We need the housing round the control panel of a driverless forklift; 200 a year.

Datum: the floor under the load axle's middle; "ahead" is toward the nose. The steel panel is 410 mm wide and 216 mm tall and leans back 28.5° from upright. Its lower front edge is 1,138 mm ahead and 1,043 mm high. Screen, switches and stop button fill 168 mm to each side of its middle, from 10 to 198 mm up the panel. It has four M4 threads: 188 mm out at 18 mm up, and 196 mm out at 208 mm up. A separate 3 mm steel frame goes on the front under the same screws.

A sensor tower, 176 mm wide, rises behind the panel from 921 to 831 mm ahead. The deck begins there, 1,254 mm high. The nose cover leaves an opening 239 mm to each side at its foot and 312 mm at the deck; the middle of that foot is about 1,105 mm ahead and 978 mm high; no gap should show the inside.

The housing carries no load: the steel panel behind it takes every push on a button. A thin skin is enough, so I vacuum form it in black ABS, about 3 mm thick, and leave it unpainted.

The face lies flat on the panel at the same 28.5° and is clamped between panel and frame by four screws through 4.5 mm holes. Its window, up to 360 mm wide and 195 mm tall, clears all the controls, and the frame has the same opening.

From the face the sides flare by about 17°, to some 314 mm from the middle at the deck, below bevelled top edges. That follows the nose cover's opening and lets the part off its tool toward the nose. The top rises by 2° for the same reason and ends level with the deck. The skin runs down to 962 mm, behind the nose cover's edge, so no gap shows.

A slot, open at the back, leaves 2 mm round the tower. Edges are rounded to 8 mm.

CAD program (build123d, mm):

```python
"""Console."""

import functools
from build123d import *

SEAM_Y = -830
TOWER_HALF, TOWER_Y = 88, (-921, -831)
COVER_T = 3
CONSOLE_EDGE, CONSOLE_LEAN = (-1146, 1035), 28.5  # y, z of the face's lower edge; its lean from upright
CONSOLE_TOP, CONSOLE_HALF, CONSOLE_FOOT = 1254, 218, 962
CONSOLE_WINDOW = (180, 19, 214)  # half width, lower and upper edge along the face
CONSOLE_SCREWS = [(s * x, v) for s in (1, -1) for x, v in ((188, 29), (196, 219))]
X, Y, Z = Vector(1, 0, 0), Vector(0, 1, 0), Vector(0, 0, 1)
ADD, CUT, KEEP = Mode.ADD, Mode.SUBTRACT, Mode.INTERSECT
SIDES = (1, -1)
UPWARD = (Align.CENTER, Align.CENTER, Align.MIN)


def block(x0, x1, y0, y1, z0, z1, mode=ADD):
    with Locations((min(x0, x1), min(y0, y1), min(z0, z1))):
        Box(abs(x1 - x0), abs(y1 - y0), abs(z1 - z0), align=(Align.MIN,) * 3, mode=mode)


def pins(d, spots, way, length, mode=ADD):
    with Locations(*[Plane(tuple(spot), z_dir=way) for spot in spots]):
        Cylinder(d / 2, length, align=UPWARD, mode=mode)


def holes(d, spots, way=Z, depth=100):
    """Holes from each spot along way; a hole at a screw's nominal size is tapped."""
    pins(d, spots, way, depth, CUT)


def outline(points, plane=Plane.XY):
    """A closed figure; a third number rounds that corner."""
    with BuildSketch() as figure:
        Polygon(*[p[:2] for p in points], align=None)
        for p in points:
            if len(p) > 2:
                fillet(figure.vertices().sort_by_distance((*p[:2], 0))[0], p[2])
    face = figure.face()
    return plane * (face if face.normal_at().Z > 0 else -face)


def rectangle(x0, x1, y0, y1, r=0, plane=Plane.XY):
    return outline([(x, y, r) if r else (x, y) for x, y in ((x0, y0), (x1, y0), (x1, y1), (x0, y1))], plane)


def mirrored(points):
    """A figure that is symmetric about its second axis, from its right half."""
    return [*points, *[(-p[0], *p[1:]) for p in reversed(points) if p[0]]]


def at(point, way=Z, across=None):
    """A place whose z axis points along way."""
    way = Vector(way)
    return Location(Plane(tuple(point), x_dir=across or (Y * way.X if abs(way.X) > 0.99 else X), z_dir=way))


def on(place, spots, z=0, flip=False):
    """Places for screws on a placed piece, heads toward its +z (or its -z)."""
    return [place * Location((x, y, z), (180 * flip, 0, 0)) for x, y, *_ in spots]


def faceted(planes, inset):
    """The convex body behind planes (point, outward normal), each moved in by inset."""
    body = Solid.make_box(3000, 4000, 3000, Plane((-1500, -2000, -500)))
    for point, normal in planes:
        n = Vector(normal).normalized()
        body = body.split(Plane(Vector(point) - n * inset, z_dir=n), Keep.BOTTOM)
    return body


FACE = at((0, *CONSOLE_EDGE), (-Y).rotate(Axis.X, -CONSOLE_LEAN))  # the console's face: x across, y up the slope


@functools.cache
def console_body(inset=0):
    y, z = CONSOLE_EDGE
    planes = [((0, y, z), FACE.z_axis.direction), ((0, y, z), (0, -0.79, -0.61)), ((0, SEAM_Y, CONSOLE_TOP + 1), (0, -0.035, 1)),
              ((0, SEAM_Y + 40, 0), Y), ((0, 0, CONSOLE_FOOT - 40), -Z)]
    planes += [((s * CONSOLE_HALF, y, z), (s * 0.95, -0.3, 0.02)) for s in SIDES]
    planes += [((s * 238, -1042, CONSOLE_TOP - 16), (s * 0.68, -0.19, 0.7)) for s in SIDES]
    return faceted(planes, 8).offset_3d(None, 8 - inset)


def console_window():
    half, low, high = CONSOLE_WINDOW
    return mirrored([(half - 6, low, 4.5), (half, high - 14, 4.5), (half - 14, high, 4.5)])


with BuildPart() as p:
    add(console_body())
    block(-600, 600, -1300, SEAM_Y, CONSOLE_FOOT, 1300, KEEP)
    add(console_body(COVER_T), mode=CUT)
    extrude(outline(console_window(), Plane(FACE)), 10, both=True, mode=CUT)
    extrude(rectangle(-TOWER_HALF - 2, TOWER_HALF + 2, TOWER_Y[0] - 2, SEAM_Y + 20, 4.5, Plane.XY.offset(CONSOLE_TOP - 20)), 30, mode=CUT)
    holes(4.5, [place.position for place in on(FACE, CONSOLE_SCREWS, 1)], -FACE.z_axis.direction, 5)

result = p.part
```
